Where a thin plastic fairing meets the wing, its outer end needs a rib to keep its shape and tie it to the spar.

Datum: nose tip, x sideways, y aft, z up, in mm. The fairing ends at x = 380. Its inside there is y = 1264 + 578u, z = −30 + 88·sin a·(0.706 − 0.536u)·(1 + 0.2 sin a), with u = (1 − cos a)/2. It widens inboard. The wing's first rib stands against the plane x = 380 and is bonded to yours.

A straight box spar, 70 × 50 with 3 mm corners, passes square through at y = 1612, z = −25.5. It carries the wing's bending. Your rib sees only air pressure on the fairing, about 0.6 kPa. 80 a year, for both sides.

The rib holds a shape and carries next to nothing, so I keep it thin: 3 mm plywood, cut flat by laser. A flat piece can be turned over for the other wing.

Its edge keeps a glue line of 0.08 mm inside the fairing, taken at x = 380 where the fairing is narrowest, so it slides in from the wide end. It stops 4 mm behind the leading edge and 14 mm ahead of the trailing edge, where the section becomes too thin to fill.

The spar's hole is 70.3 × 50.3 mm, for bonding. Only about 3 mm of wood is left below its rear corner. That is acceptable because the spar, not the rib, takes the bending, but the piece needs care until it is glued.

Five windows, three ahead of the spar and two behind, leave a 9 mm rim and 10 mm posts.

CAD program (FreeCAD, mm):

```python
"""Blend rib, drawn flat: x here is the brief's y, y is the height above the brief's z = -30, and z runs through the sheet from its middle, which stands at the brief's x = 378.5."""

import math
import FreeCAD as App
import Part
from FreeCAD import Vector

THIN_PLY = 3
BOND = 0.08
GLUE_PLAY = 0.3
CAMBER = 0.2
WING_Z = -30
BLEND = ((140, 985, 1030, 240), (185, 1045, 925, 186), (215, 1090, 848, 158), (255, 1148, 748, 128), (300, 1203, 663, 104), (345, 1243, 604, 92), (380, 1264, 578, 88))
ROOT_X = 380
BOX_W = 70
BOX_H = 50
BOX_R = 3
BOX_Y = 1612
BOX_Z = -25.5


def sin(a):
    return math.sin(math.radians(a))


def cos(a):
    return math.cos(math.radians(a))


def steps(a, b, count):
    return [a + (b - a) * k / count for k in range(count + 1)]


def curvatures(rows):
    gaps = [b[0] - a[0] for a, b in zip(rows, rows[1:])]
    bend = [[0.0] * len(rows[0]) for _ in rows]
    for _ in range(40):
        for k in range(1, len(rows) - 1):
            g, h = gaps[k - 1], gaps[k]
            bend[k] = [(3 * ((c - b) / h - (b - a) / g) - (g * p + h * q) / 2) / (g + h) for a, b, c, p, q in zip(*rows[k - 1:k + 2], bend[k - 1], bend[k + 1])]
    return bend


def between(rows, at):
    """The row at any station, on a fair curve through the table."""
    k = max(i for i in range(len(rows) - 1) if rows[i][0] <= at or i == 0)
    gap = rows[k + 1][0] - rows[k][0]
    t = (at - rows[k][0]) / gap
    return [(1 - t) * a + t * b + gap * gap / 6 * (((1 - t) ** 3 - 1 + t) * p + (t ** 3 - t) * q) for a, b, p, q in zip(rows[k], rows[k + 1], *curvatures(rows)[k:k + 2])][1:]


def arcs(points):
    """Edges through a run of points, three to an arc."""
    return [Part.Arc(*points[k:k + 3]).toShape() for k in range(0, len(points) - 2, 2)]


def arc_face(*runs):
    edges = []
    for run, after in zip(runs, (*runs[1:], runs[0])):
        edges += arcs(run) + [Part.LineSegment(run[-1], after[0]).toShape()]
    return Part.Face(Part.Wire(edges))


def foil(section, a, camber):
    front, chord, thick = section
    u = (1 - cos(a)) / 2
    return Vector(0, front + chord * u, thick * sin(a) * (0.706 - 0.536 * u) * (1 + camber * sin(a)))


def foil_height(section, y, face, camber=CAMBER):
    return foil(section, face * math.degrees(math.acos(1 - 2 * (y - section[0]) / section[1])), camber).z


def sheet(face, thickness):
    """Flat pieces lie on both sides of their middle plane, so that either hand can use them."""
    return face.translated(Vector(0, 0, -thickness / 2)).extrude(Vector(0, 0, thickness))


def box_hole(thickness, y=BOX_Y, z=BOX_Z):
    w, h = BOX_W + GLUE_PLAY, BOX_H + GLUE_PLAY
    box = Part.makeBox(w, h, thickness, Vector(y - w / 2, z - h / 2, -thickness / 2))
    corners = [e for e in box.Edges if e.BoundBox.ZLength > thickness / 2]
    return box.makeFillet(BOX_R + GLUE_PLAY / 2, corners)


def rib_outline(height, front, rear):
    """height(u, face) is where a skin's inside lies; the rib keeps a glue line from it."""
    run = [front + (rear - front) * t * t for t in steps(0, 1, 18)]
    return arc_face([Vector(u, height(u, 1) - BOND, 0) for u in run], [Vector(u, height(u, -1) + BOND, 0) for u in run[::-1]])


def wing_rib(sections, front, rear, thickness):
    """A rib square to the centre spar, within the sections at both its faces."""
    height = lambda y, face: face * min(face * foil_height(section, y, face) for section in sections)
    rib = sheet(rib_outline(height, front, rear), thickness)
    holes = [box_hole(thickness, z=BOX_Z - WING_Z)]
    for ends in ((front + 22, BOX_Y - BOX_W / 2 - 18), (BOX_Y + BOX_W / 2 + 18, rear - 50)):
        edges = steps(*ends, max(math.ceil((ends[1] - ends[0]) / 110), 1))
        for run in (steps(a + 5, b - 5, 2) for a, b in zip(edges, edges[1:]) if b - a > 30):
            window = arc_face([Vector(y, height(y, 1) - 9, 0) for y in run], [Vector(y, height(y, -1) + 9, 0) for y in run[::-1]])
            holes.append(sheet(window, thickness))
    return rib.cut(holes)


sections = [between(BLEND, x) for x in (ROOT_X - THIN_PLY, ROOT_X)]

result = wing_rib(sections, sections[1][0] + 4, sum(sections[1][:2]) - 14, THIN_PLY)
Part.show(result)
```
